A palletizing machine stands between two pallets. Trucks push each pallet up against the machine's base, which needs a rubbing strip there.

- The base's side is a flat, upright steel face, 1,200 mm long, from 25 to 122 mm above the floor.
- Datum: middle of that face, 90 mm above the floor. M6 threads lie at ±190 and ±560 mm along it.
- A pallet sensor sits 470 mm to one side of the datum. Its head is 15 mm across, stands 6 mm off the face, and must not be hit.
- At the face's end on the sensor's side, the conveyor's base is bolted on. Its steel flange lies flush against that end and stands out 190 mm from the face, over the face's whole height.
- The pallet's side is solid from 51 to 106 mm above the floor, with the ends of the deck boards above that, and comes to rest 13 mm from the face at the nearest.
- Expect daily knocks and scraping, in a dry hall.
- 600 a year.

The strip gets scraped every day, so paint wouldn't last. I take stainless 304 flat bar, which needs no coating. Stock of 40 x 8 mm comes with its edges already rounded to 0.5 mm, so the shop only saws it to length and drills it.

At 8 mm it stands 2 mm prouder than the sensor's head and leaves 5 mm to the pallet. Its 40 mm cover 70 to 110 mm above the floor, nearly all of it on the solid part of the pallet. The bar lies flat against the base, so a knock goes straight through it and doesn't bend it.

The four M6 holes are countersunk, because a standing head would catch the wood. The sensor looks out through an 18 mm hole, with 1.5 mm of air round its head. All holes lie on the bar's centre line, so the same piece fits either side of the machine.

The bar is 1,198 mm long and ends 1 mm short of the face at each end. A bar as long as the face has no gap to the flange of the conveyor's base: sawn 1 mm too long, it stands 0.5 mm past the end of the face and holds the two bases apart. At 1,198 mm, the same error still leaves a gap of 0.5 mm.

The model, in CadQuery:

```python
"""Pallet stop. Drawn lying on its back: the origin is the datum on the base's face, and z points out of that face."""

import cadquery as cq

CLEAR = {3: 3.4, 4: 4.5, 5: 5.5, 6: 6.6, 8: 9, 10: 11, 12: 13.5, 16: 16.5}
SUNK_HEAD = 2.24  # ISO 10642, times the thread
BAR_EDGE = 0.5  # radius on the long edges of flat bar
BASE_LENGTH = 1200

# Stop bar
T = 8
H = 40
SCREWS = (-560, -190, 190, 560)
SENSOR = -470
END_GAP = 1  # keeps a bar that is sawn long off the conveyor base's flange

bar = (
    cq.Workplane("XY")
    .box(BASE_LENGTH - 2 * END_GAP, H, T, centered=(True, True, False))
    .edges("|X")
    .fillet(BAR_EDGE)
)

bar = (
    bar.faces(">Z")
    .workplane(origin=(0, 0, T))
    .pushPoints([(x, 0) for x in SCREWS])
    .cskHole(CLEAR[6], SUNK_HEAD * 6, 90)
)

bar = (
    bar.faces(">Z")
    .workplane(origin=(0, 0, T))
    .pushPoints([(SENSOR, 0)])
    .hole(18)
)

result = bar
```
